Two toothed pulleys carry the belt of a linear stage, one driven and one idling, and I want the same part for both: 6,000 a year. The belt is HTD 3M, 15 mm wide, and one turn must move it 75 mm.

The pulley sits on a 13.98 mm shaft with two flats, 0.8 mm deep and 4.5 mm long, at the pulley's middle and 90 degrees apart. M4 x 4 set screws bear on them. A guide flange, 26 mm across and 3.8 mm long, is pressed on against each end. The bearings begin 12.4 mm from the middle, so at most 17.2 mm is left between the flanges.

The driven one passes 3.8 N m at peak, and the tight belt run pulls up to 480 N. Nothing may touch the belt's teeth except the pulley's own.

75 mm a turn at 3 mm pitch makes 25 teeth. They are the same along the whole length, so I hob them along a 6063-T6 bar and saw the pulleys off. Extruding the teeth would not do: the belt's teeth have only about 0.06 mm of room on each side in the grooves, and an extrusion of this size varies by about 0.15 mm. The ends, the 14 mm reamed bore and two threads are then left to machine.

It is 17 mm long, which leaves the belt 2 mm of play between the flanges.

The set screws decide the wall. The grooves' roots lie 10.28 mm from the axis, and a 4 mm screw standing on a flat 1.1 mm deep ends at 9.89 mm, below the belt's teeth. That leaves 2.9 mm of aluminium thread, which is short. The flats stop the pulley from slipping round, but the threads must be tested at 3.8 N m, with threadlocker.

On flats 0.8 mm deep, not every screw would clear the belt. An M4 x 4 set screw may be 0.24 mm too long, which would bring its end to 10.43 mm, and the belt's teeth reach in to 10.41 mm. I therefore ask the shafts' designer to cut the flats 1.1 mm deep on both shafts. The longest screw then ends at 10.13 mm, and its rim, 2 mm off its middle, lies 10.33 mm from the axis, still clear of the belt. The pulley is the same for either depth, because its threads run right through.

CAD program (build123d, mm):

```python
"""Pulley."""

import math
from build123d import *

LEAD_IN = 0.3
BELT_PITCH = 3
BELT_LAND = 0.38
TEETH = 25
LEAD = TEETH * BELT_PITCH
PITCH_R = LEAD / (2 * math.pi)
PULLEY_W, GROOVE_DEEP, GROOVE_MOUTH, GROOVE_ROOT, GROOVE_R = 17, 1.28, 2.1, 1.7, 0.8
PULLEY_BORE = 14  # reamed H7
SET_ANGLES = (0, 90)
GROOVE_START = 90 - 180 / TEETH  # a tooth of each pulley stands on top


def belt_groove():
    """One HTD 3M groove, its mouth at the origin, sunk toward -X."""
    with BuildSketch() as groove:
        Polygon((0.3, GROOVE_MOUTH / 2), (-GROOVE_DEEP, GROOVE_ROOT / 2), (-GROOVE_DEEP, -GROOVE_ROOT / 2), (0.3, -GROOVE_MOUTH / 2), align=None)
        fillet(groove.vertices().group_by(Axis.X)[0], GROOVE_R)
    return groove.sketch


def pulley_section():
    groove = belt_groove()
    with BuildSketch() as section:
        Circle(PITCH_R - BELT_LAND)
        with PolarLocations(PITCH_R - BELT_LAND, TEETH, GROOVE_START):
            add(groove, mode=Mode.SUBTRACT)
    return section.sketch


section = pulley_section()
with BuildPart() as pulley:
    extrude(section, amount=PULLEY_W / 2, both=True)
    Hole(PULLEY_BORE / 2)
    chamfer(pulley.edges().filter_by(GeomType.CIRCLE).filter_by(lambda e: abs(e.radius - PULLEY_BORE / 2) < 0.01), LEAD_IN)
    for angle in SET_ANGLES:
        with BuildSketch(Plane.YZ.rotated((0, 0, angle))):
            Circle(4 / 2)
        extrude(amount=PITCH_R, mode=Mode.SUBTRACT)

result = pulley.part
```
